The trailing bogie of a food cart hangs below its swivel, and a spacer has to bridge the gap and keep the two in line; it is in plain view, near a floor that is mopped. Heights are from the lane: above is a steel turntable, 63 mm in diameter and 6 mm thick, with its underside at 52 mm, and below is the bogie's plate with its top at 31 mm; four M4 screws on a 50 mm circle run up from the plate into the turntable. It carries 60 N of weight, borne by wheels 27 mm behind its axis, and a sideways knock of 150 N at 6.5 mm height, turns inside a 71 mm hole in the cover, and 1,500 are needed a year.

A ring outside the screws gives the widest footing and hides them. Drawn aluminium tube, 65 mm across with a 2.5 mm wall, is nearly the finished shape. It only needs facing, recessing and parting off, then anodising against mop water.

The bore of 60 mm clears the screws, which reach 54 mm across. The outside leaves 3 mm all round in the cover's hole.

The two seats are 21 mm apart. At the top a recess of 63.2 mm, 1.5 mm deep, slips over the turntable's edge and centres the drum. Its lip is 0.9 mm thick and only locates.

The knock tips the joint with 150 x 45.5 = 6.8 N m, and the weight adds 60 x 27 = 1.6 N m across it: 7 N m together. A thin ring begins to open at one edge when the moment exceeds the clamping force times half its radius, here 15 mm. That asks for about 470 N, which four tightened M4 screws, at over 2 kN each, hold without the seat opening.

The model, in FreeCAD:

```python
"""Idler drum."""

import FreeCAD as App
import Part
from FreeCAD import Vector

DRUM_D = 65
TURNTABLE_D = 63
TURNTABLE_Z = 52
DRUM_WALL = 2.5
DRUM_STEP = 1.5
IDLER_TOP = 31
SPIGOT_PLAY = 0.4


def section(*points):
    """The half section of a turned piece, from radius and height."""
    corners = [Vector(r, 0, z) for r, z in points]
    return Part.Face(Part.makePolygon(corners + corners[:1]))


def drum_bore():
    """From the top down: the recess that centres the drum on its turntable, and the tube's own bore."""
    recess, bore = (TURNTABLE_D + SPIGOT_PLAY / 2) / 2, DRUM_D / 2 - DRUM_WALL
    return [(recess, TURNTABLE_Z + DRUM_STEP), (recess, TURNTABLE_Z), (bore, TURNTABLE_Z), (bore, IDLER_TOP)]


half = section((DRUM_D / 2, IDLER_TOP), (DRUM_D / 2, TURNTABLE_Z + DRUM_STEP), *drum_bore())
drum = half.revolve(Vector(0, 0, 0), Vector(0, 0, 1), 360)

result = drum
Part.show(result)
```
